Staff tap a touch screen on the pole of a driverless pallet truck. The screen's plastic housing is open at the back, and this part must close it and fix it to the pole so that it can't twist.

Datum: the pole's axis, at the housing's mid-height.

- Pole: steel tube, 57 across, 4 mm wall.
- Housing: 3 mm ABS, 166 high outside with rounded corners. Its rear edge is 5 mm behind the axis, where it is 256 wide inside; each side narrows by 1° toward the front. Its top and bottom are notched for the pole.
- The screen's electronics, 184 wide, come back to 62 mm ahead of the axis.
- One 5 mm cable comes out of the pole's front into the housing, through an 18 mm hole 17 mm below the datum, which also gives room to a grommet's flange.

Screen and housing weigh about 1 kg. The housing must come off with the pole in place. 300 a year, indoors.

A round pole gives a flat plate only one line to sit on, and the screen would rock with each tap. So the sheet is bent into a shallow trough: a flat crown at the pole's front and a flank on each side at 60° to it. With a crown 32.9 mm wide between the corners of its bends, all three would touch a tube of exactly 57 mm; but one 0.5 mm thinner, which is within the usual 1%, would sit on the crown alone, and the screen could rock. So the crown is 31.8 mm wide. It stands 1 mm off the tube, and both flanks always sit. Two M4 screws, 118 apart, hold the crown. They must not pull it home, for that would bend the steel for good and push the saddle's rear corners out by 0.9 mm each. From where their heads touch, they get a third of a turn: it draws the crown in by 0.23 mm, presses the flanks on with several hundred newtons and moves those corners by only 0.2 mm. A locking patch on the threads keeps the screws there.

From the flanks the sheet runs out level with the housing's rear edge and closes its back, but for a gap of 7 mm along top and bottom, too narrow for a finger. Then it turns forward along both sides, with the same 1° taper. One M4 screw on each side goes through the housing into a clinch nut, since 3 mm sheet holds few threads. With those two out, the housing comes forward. A saddle just as wide as the housing is inside, 256 mm at the rear, would have no play for bending or paint. On a 1° taper, 0.1 mm too much on each side stops the housing 6 mm short of its screw holes. So the saddle is 255 mm wide there. Of the 0.5 mm that this gives on each side, 0.3 mm is left at the rear once the crown is drawn in; the side screws draw the ABS in over the gap.

It is S235, 3 mm, laser-cut with six bends of one radius. At 146 high it stays clear of the housing's rounded corners. A 12 mm hole with a grommet passes the cable.

The model, in CadQuery:

```python
"""Screen saddle. x points forward, y to the left, z up; the brief's datum lies at (75, 0, 1207)."""

import math
import cadquery as cq


def sin(angle):
    return math.sin(math.radians(angle))


def cos(angle):
    return math.cos(math.radians(angle))


def tan(angle):
    return math.tan(math.radians(angle))


def polar(radius, angle, centre=(0, 0)):
    return centre[0] + radius * cos(angle), centre[1] + radius * sin(angle)


T3 = 3.04
CLEAR = {3: 3.4, 4: 4.5, 5: 5.5, 6: 6.6, 8: 9, 10: 11}  # clearance holes, ISO 273 medium
SIDES = (-1, 1)  # right, left
POLE_X = 75
POLE_D = 57
SCREEN_Z, SCREEN_X, SCREEN_HALF = (1124, 1290), (70, 153, 194), 131  # x: back, front at the top, front at the foot
SCREEN_WALL, SCREEN_R, SCREEN_DRAFT = 3, 8, 1
SCREEN_SIDE_SCREW, SADDLE_SCREW_Z, SCREEN_CABLE_Z = (126, 1165), (1150, 1268), 1190
GROMMET = (12, 8, 16)
CLINCH = {4: (5.4, 7.9, 2), 5: (6.4, 8.7, 2), 6: (8.7, 11, 4)}  # self-clinching nuts: hole, body and its height
CROWN_GAP, SIDE_GAP = 1, 0.5  # crown to pole, so that both flanks always sit; each side to the housing, for bending and paint


def folded(corners, thickness, radius, bottom, height):
    """Sheet that lies to the left of a line through corners, bent to an inside radius."""
    headings = [math.degrees(math.atan2(b[1] - a[1], b[0] - a[0])) for a, b in zip(corners, corners[1:])]
    left = [polar(thickness, headings[0] + 90, corners[0])]
    inside, outside = [], []
    for before, after, corner in zip(headings, headings[1:], corners[1:]):
        turn = (after - before + 180) % 360 - 180
        left.append(polar(thickness / cos(turn / 2), before + turn / 2 + 90, corner))
        inside.append(left[-1] if turn > 0 else corner)
        outside.append(corner if turn > 0 else left[-1])
    left.append(polar(thickness, headings[-1] + 90, corners[-1]))

    sheet = cq.Workplane("XY", origin=(0, 0, bottom)).polyline([*corners, *left[::-1]]).close().extrude(height)
    for r, points in ((radius, inside), (radius + thickness, outside)):
        edges = [sheet.edges(cq.selectors.NearestToPointSelector((x, y, bottom + height / 2))).val() for x, y in points]
        sheet = sheet.newObject(edges).fillet(r)
    return sheet


half, crown, flat, reach = SCREEN_HALF - SCREEN_WALL - SIDE_GAP, POLE_X + POLE_D / 2 + CROWN_GAP, POLE_D / 2 * tan(30) - CROWN_GAP / tan(60), SCREEN_SIDE_SCREW[0] + 12
corners = [
    (reach, half - (reach - SCREEN_X[0]) * tan(SCREEN_DRAFT)),
    (SCREEN_X[0], half),
    (SCREEN_X[0], flat + (crown - SCREEN_X[0]) / tan(60)),
    (crown, flat),
]
corners += [(x, -y) for x, y in reversed(corners)]

margin = SCREEN_R + 2
saddle = folded(corners, T3, T3, SCREEN_Z[0] + margin, SCREEN_Z[1] - SCREEN_Z[0] - 2 * margin)

crown_plane = cq.Workplane("YZ", origin=(crown, 0, 0))
saddle = saddle.cut(crown_plane.pushPoints([(0, z) for z in SADDLE_SCREW_Z]).circle(CLEAR[4] / 2).extrude(T3))
saddle = saddle.cut(crown_plane.center(0, SCREEN_CABLE_Z).circle(GROMMET[0] / 2).extrude(T3))

for s in SIDES:
    x, z = SCREEN_SIDE_SCREW
    side = cq.Plane(
        origin=(x, s * (SCREEN_HALF - (x - SCREEN_X[0]) * tan(SCREEN_DRAFT)), z),
        xDir=(0, 0, 1),
        normal=(sin(SCREEN_DRAFT), s * cos(SCREEN_DRAFT), 0),
    )
    saddle = saddle.cut(cq.Workplane(side).workplane(offset=-7).circle(CLINCH[4][0] / 2).extrude(14))

result = saddle
```
